Two columns carry the overhead beam of a travelling robot, which hangs 670 mm in front of them; 200 columns are needed a year. Each stands between a floor plate and a top flange 3,025 mm above it. The flange's screws lie on lines 182 mm from the column's centre, and some go in from below, so the column must stay within 340 mm square. In normal work, the overhang and the robot's tilting put up to 8 kN m of bending on the top, which may move by 1.2 mm at most. On one of the two columns, cable clips are held on the rear face by M6 screws, 400, 1,400 and 2,400 mm above the floor plate, at 100 mm to one side of the middle and 40 mm to the other. The column stands indoors in oily dust.

Stiffness decides the section, since the bending stress is only about 8 MPa. A 300 mm square tube with a 10 mm wall moves by ML²/2EI = 8x10⁶ x 3,025² / (2 x 210,000 x 1.59x10⁸) = 1.1 mm at the top. With a 6 mm wall it would be 1.7 mm, which is too much.

S235 structural tube is bought to size, sawn to 3,025 mm and welded without special care. The flat sides give the plates straight weld lines, and leave 20 mm to the 340 mm limit all round.

The 10 mm wall also takes the clip screws directly: six M6 threads go straight through it, with ten turns each, so no nuts or welded bosses are needed. Both columns get these holes, although only one carries conduits, so that there is one part to make and either can stand at either end.

CAD program (FreeCAD, mm):

```python
"""Column."""

import FreeCAD as App
import Part
from FreeCAD import Vector

HEIGHT = 3100  # floor to the carriage's underside
COLUMN = 300
COLUMN_WALL = 10
FLOOR_THICK = 25
JOINT_THICK = 20
JOINT_Z = -30
COLUMN_LENGTH = HEIGHT + JOINT_Z - JOINT_THICK - FLOOR_THICK
CLIP_BOLT_SIZE = 6
COLUMN_CLIPS = [Vector(x, COLUMN / 2, z) for x in (-100, 40) for z in (400, 1400, 2400)]
BEAM_CORNER = 15


def square_bar(side, radius, length):
    """A square bar along z with rounded corners."""
    bar = Part.makeBox(side, side, length, Vector(-side / 2, -side / 2, 0))
    corners = [e for e in bar.Edges if e.BoundBox.ZLength > length / 2]
    return bar.makeFillet(radius, corners)


def make_column():
    outside = square_bar(COLUMN, BEAM_CORNER, COLUMN_LENGTH)
    inside = square_bar(COLUMN - 2 * COLUMN_WALL, BEAM_CORNER - COLUMN_WALL, COLUMN_LENGTH)
    tube = outside.cut(inside)
    # a thread stands at its major diameter
    taps = [Part.makeCylinder(CLIP_BOLT_SIZE / 2, 2 * COLUMN_WALL, clip + Vector(0, COLUMN_WALL / 2, 0), Vector(0, -1, 0))
            for clip in COLUMN_CLIPS]
    return tube.cut(taps)


result = make_column()
Part.show(result)
```
